Current of up to 0.55 A at stall has to pass from a fixed terminal to a spinning commutator, 2.9 mm across, in a toy-sized motor that runs both ways at up to 19,000 rpm. With the shaft's axis as origin, the terminal's flat face is at x = 3.35 mm, parallel to the shaft, with two 0.5 mm pegs at y = ±0.6; the part must press three precious-metal contacts, each 1.2 x 0.3 mm and 0.05 thick, on the commutator at x = 0, y = 1.45, with 0.05 N in all. The track is free over 1.75 mm along the shaft, and 400,000 are needed a year.

One strip can be spring and conductor at once, so it is stamped from 0.06 mm phosphor bronze, 1.2 mm wide and blanked along the grain. A foot lies on the terminal, with two 0.55 mm holes for the pegs. A 0.2 mm bend turns it into a leaf across the commutator, 0.6 mm past the middle to back the whole contact.

Two slots of 0.15 mm split the leaf into three fingers, 0.3 mm wide and 3.2 long. Each follows the track by itself, so a bump that lifts one leaves the others touching.

The leaf is bent 5 degrees further than it sits, about 0.3 mm at the contact, which gives the 0.05 N. At the fingers' roots, 2.6 mm away, that makes 0.13 N mm on a section modulus of 0.00054 mm³, or 240 MPa, well within spring-hard bronze.

CAD program (build123d, mm):

```python
"""Brush. A foot on the terminal and a leaf of three fingers that press their contacts on the commutator."""

from build123d import *

HUB_D = 2.6
SEGMENT_T = 0.15
TRACK_D = HUB_D + 2 * SEGMENT_T
TAG_X = 3.5
TAG_T = 0.3
BRUSH_T = 0.06
BRUSH_W = 1.2
BRUSH_FOOT, BRUSH_OVER, BRUSH_R = 1.2, 0.6, 0.2
CONTACT_T = 0.05
FINGER_SLOT, FINGER_L = 0.15, 3.2
PEGS = (-0.6, 0.6)
PEG_HOLE = 0.55
BRUSH_X = TAG_X - TAG_T / 2
FINGER_W = (BRUSH_W - 2 * FINGER_SLOT) / 3
LEAF_Y = TRACK_D / 2 + CONTACT_T

t, track = BRUSH_T, LEAF_Y
with BuildPart() as brush:
    with BuildSketch() as side:
        Polygon((BRUSH_X, -BRUSH_FOOT), (BRUSH_X, track + t), (-BRUSH_OVER, track + t), (-BRUSH_OVER, track), (BRUSH_X - t, track), (BRUSH_X - t, -BRUSH_FOOT), align=None)
        fillet(side.vertices().sort_by_distance((BRUSH_X, track + t, 0))[0], BRUSH_R + t)
        fillet(side.vertices().sort_by_distance((BRUSH_X - t, track, 0))[0], BRUSH_R)
    extrude(amount=BRUSH_W)
    with Locations(*[(-BRUSH_OVER, track, BRUSH_W / 2 + k * (FINGER_W + FINGER_SLOT) / 2) for k in (-1, 1)]):
        Box(2 * FINGER_L, 1, FINGER_SLOT, mode=Mode.SUBTRACT)
    with Locations(*[Pos(BRUSH_X, y, BRUSH_W / 2) * Rot(0, 90, 0) for y in PEGS]):
        Hole(PEG_HOLE / 2, 2 * t)

result = brush.part
```
